Our toy robot has a round lamp in its chest with a dark wing on either side. You're doing the wing. One shape must serve both sides, turned half a turn about the lamp.

Datum: the lamp's axis, x along the wing, z forward. The wing sits in a chest pocket with a flat floor at z 46. The pocket runs from x 1.6, where it is 14.4 mm high, to x 30.9, where it is 12.8 mm high with 5.8 mm corners. Its walls open by 1°. The lamp's boss stands in the inner end, 22.2 mm across at z 46 and 20.5 mm at z 62. Two holes, at x 16 and x 25 on the centre line, go right through the floor and the sockets behind it. They are 3.1 mm wide at the mouth, not counting a 0.3 mm chamfer, 3.0 mm at the far end and 4.5 mm deep.

Stay behind z 62. It must resist a child's 40 N pull. We need 100,000 a year.

A half turn swaps top and bottom, so the wing is symmetrical about its centre line and one mould serves both sides.

It is an injection-moulded ABS cap, hollow, with 1.3 mm walls (1.2 mm round the lamp's boss), so its 11.5 mm height doesn't make a thick lump that sinks. The outline stays 0.4 mm inside the pocket. The inner end is hollowed to a 22.8 mm circle, which clears the lamp's boss by 0.3 mm at the floor and more toward the front. The outer end rises almost straight from x 30.5 for 5.5 mm, then slopes back to x 24 at the face.

Two pegs of crossed ribs hold it. Behind a short lead-in they measure 3.2 mm across against a 3.0 mm hole, and taper with it, so each rib end is crushed by 0.1 mm over the rest of the depth. An estimated 50 N a peg covers the 40 N pull; that needs a test. The pegs point along the mould's pull, so no slide is needed.

The model, in build123d:

```python
"""Chest bar. One of the two wings beside the chest lamp."""

import math
from functools import cache
from statistics import fmean
from build123d import *

FLOW = math.inf  # a rounding that takes all of both its edges
TRIM = 1.3
DRAFT = 0.8
SLIGHT = 0.6
PEG_D = 3
PEG_LENGTH = 4.5
PEG_RIB = 1
CRUSH = 0.1
CHEST_BOSS = 20.5
CHEST_FACE = 62
BAR, BAR_FLOOR, BAR_FACE, BAR_PEGS = [(2, -6.8, 1), (30.5, -6, 5.4), (30.5, 6, 5.4), (2, 6.8, 1)], 46, 57.5, [(16, 0), (25, 0)]


def inward(outline):
    """The inward normals of the edges before and after each corner."""
    normals = [Vector(a[1] - b[1], b[0] - a[0]).normalized() for a, b in zip(outline, outline[1:] + outline[:1])]
    return list(zip(normals[-1:] + normals[:-1], normals))


def inset(outline, by):
    """The outline drawn in by one distance, or by a pair of them at each corner."""
    out = []
    for k, ((x, y, r), (m, n)) in enumerate(zip(outline, inward(outline))):
        a, b = by[k] if isinstance(by, list) else (by, by)
        sine, cosine = m.cross(n).Z, m.dot(n)
        move = (m + n) * ((a + b) / 2 / (1 + cosine)) + (m - n) * ((a - b) / 2 / max(1 - cosine, 0.4))
        out.append((x + move.X, y + move.Y, r and max(r - min(a, b) * sine / (1 + cosine), min(r, 0.3))))
    return out


def spans(points, radii, lengths):
    """Straights (two points) and curves (three) along a polygon; it is closed if it has as many lengths as points. The last rounding may run into a point of radius None."""
    count, cuts, out = len(points), [], []
    for k, length in enumerate(lengths):
        p, q, r, s = points[k], points[(k + 1) % count], radii[k], radii[(k + 1) % count]
        r, s = (FLOW, 0) if s is None else (r, s)
        a, b = min(r / length, 0.45), min(s / length, 0.45)
        a, b = (0.5, 0.5) if r == s == FLOW else (1 - b, b) if r == FLOW else (a, 1 - a) if s == FLOW else (a, b)
        cuts.append((p + (q - p) * a, q + (p - q) * b, FLOW not in (r, s)))
    for k, (start, end, straight) in enumerate(cuts):
        out += [[cuts[k - 1][1], points[k], start]] * bool(radii[k]) + [[start, end]] * straight
    return out


def ring(z, outline):
    points = [Vector(x, y, z) for x, y, _ in outline]
    return spans(points, [r for *_, r in outline], [(q - p).length for p, q in zip(points, points[1:] + points[:1])])


def rim(curves):
    return Wire([Edge.make_bezier(*c) if len(c) > 2 else Edge.make_line(*c) for c in curves])


def slopes(a, b):
    """How far each edge leans in from station a to station b, at each corner, in radians."""
    return [[math.atan2(n.dot(Vector(q[0] - p[0], q[1] - p[1])), abs(b[0] - a[0])) for n in pair] for p, q, pair in zip(a[1], b[1], inward(a[1]))]


def hollowed(stations, wall):
    """The stations of the surface that lies one wall inside. It runs past the first station, which is the open side."""
    way, out = math.copysign(1, stations[-1][0] - stations[0][0]), []
    leans = [slopes(a, b) for a, b in zip(stations, stations[1:])]
    for k, (z, outline, r) in enumerate(stations):
        before, after = leans[max(k - 1, 0)], leans[min(k, len(leans) - 1)]
        mean = [[((a + b) / 2, (b - a) / 2) for a, b in zip(p, q)] for p, q in zip(before, after)]
        rise = -abs(wall) / 2 if k == 0 else -wall if k == len(leans) else -wall * fmean(math.sin(a) / math.cos(d) for p in mean for a, d in p)
        full = (0.6 if r == FLOW else 1)
        by = [tuple((wall / math.cos(d * full) + rise * math.sin(a)) / math.cos(a) for a, d in p) for p in mean]
        out.append((z + way * rise, inset(outline, by), r and max(r - wall * 0.6, min(r, 0.4))))
    return out


def patch(net):
    if len(net) == len(net[0]) == 2:
        (a, b), (d, c) = net
        if abs((b - a).cross(d - a).normalized().dot(c - a)) < 1e-8:
            return Face(Wire.make_polygon([a, b, c, d]))
    return Face.make_bezier_surface([list(row) for row in net])


def body(stations, wall=0, lean=0, about=0):
    """A solid lofted through stations, from its parting outward; with wall, the room inside. lean tilts its far face about y = about."""
    z0, z1 = stations[0][0], stations[-1][0]
    stations = hollowed(stations, wall) if wall else stations
    z, outline, edge = stations[-1]
    levels = [(z, outline) for z, outline, _ in stations] + [(z, inset(outline, edge))] * bool(edge)
    rings = [[[p + Vector(0, 0, lean * (p.Y - about) * (p.Z - z0) / (z1 - z0)) for p in curve] for curve in ring(*level)] for level in levels]
    steps = [fmean((q[0] - p[0]).length for p, q in zip(a, b)) for a, b in zip(rings, rings[1:])]
    radii = [0, *(r for *_, r in stations[1:])] + [None] * bool(edge)
    faces = [Face(rim(rings[0])), Face(rim(rings[-1]))]
    for curves in zip(*rings):
        faces += [patch(net) for net in zip(*(spans(column, radii, steps) for column in zip(*curves)))]
    return Solid(Shell(faces))


def post(at, d, tip, root, draft=DRAFT):
    """A round boss or hole at (x, y): d across at z = tip, wider toward z = root."""
    base, height = Plane((*at, tip), z_dir=(0, 0, root - tip)), abs(root - tip)
    return Solid.make_cone(d / 2, d / 2 + height * math.tan(math.radians(draft)), height, base) if draft else Solid.make_cylinder(d / 2, height, base)


@cache
def peg(height):
    """Two crossed ribs with a lead-in of 25 degrees. They rise by height above the seat, to the inside of a hollow cap."""
    with BuildPart() as part:
        for turn in (0, 90):
            with BuildSketch(Plane.XY.offset(-PEG_LENGTH)):
                SlotOverall(PEG_D + 2 * CRUSH, PEG_RIB, rotation=turn)
            extrude(amount=PEG_LENGTH + height, taper=-SLIGHT)
        add(post((0, 0), PEG_D - 0.8, -PEG_LENGTH, height + 0.1, 25), mode=Mode.INTERSECT)
    return part.part.solid()


def pegs(spots, seat, height=0):
    return [Pos(*at, seat) * peg(height) for at in spots]


def cap(stations, spots, recess=(), **lean):
    """A hollow piece of trim, with its pegs. recess: a sunk field and the bulge behind it."""
    seat, top = stations[0][0], stations[-1][0]
    with BuildPart() as part:
        add(body(stations, **lean))
        add(body(stations, TRIM, **lean).cut(*pegs(spots, seat, top + 3 - seat), *recess[1:]), mode=Mode.SUBTRACT)
        if recess:
            add(recess[0], mode=Mode.SUBTRACT)
        add(pegs(spots, seat))
    return part.part


BAR_SHELL = [(BAR_FLOOR, BAR, 0), (51.5, inset(BAR, 0.15), 2), (BAR_FACE, [(2.5, -3.6, 1), (24, -3, 2.4), (24, 3, 2.4), (2.5, 3.6, 1)], 2)]


def bar_notch(wall=0):
    return post((0, 0), CHEST_BOSS + 2.3 + 2 * wall, BAR_FLOOR - 2, CHEST_FACE, SLIGHT)


result = cap(BAR_SHELL, BAR_PEGS, (bar_notch(), bar_notch(1.2)))
```
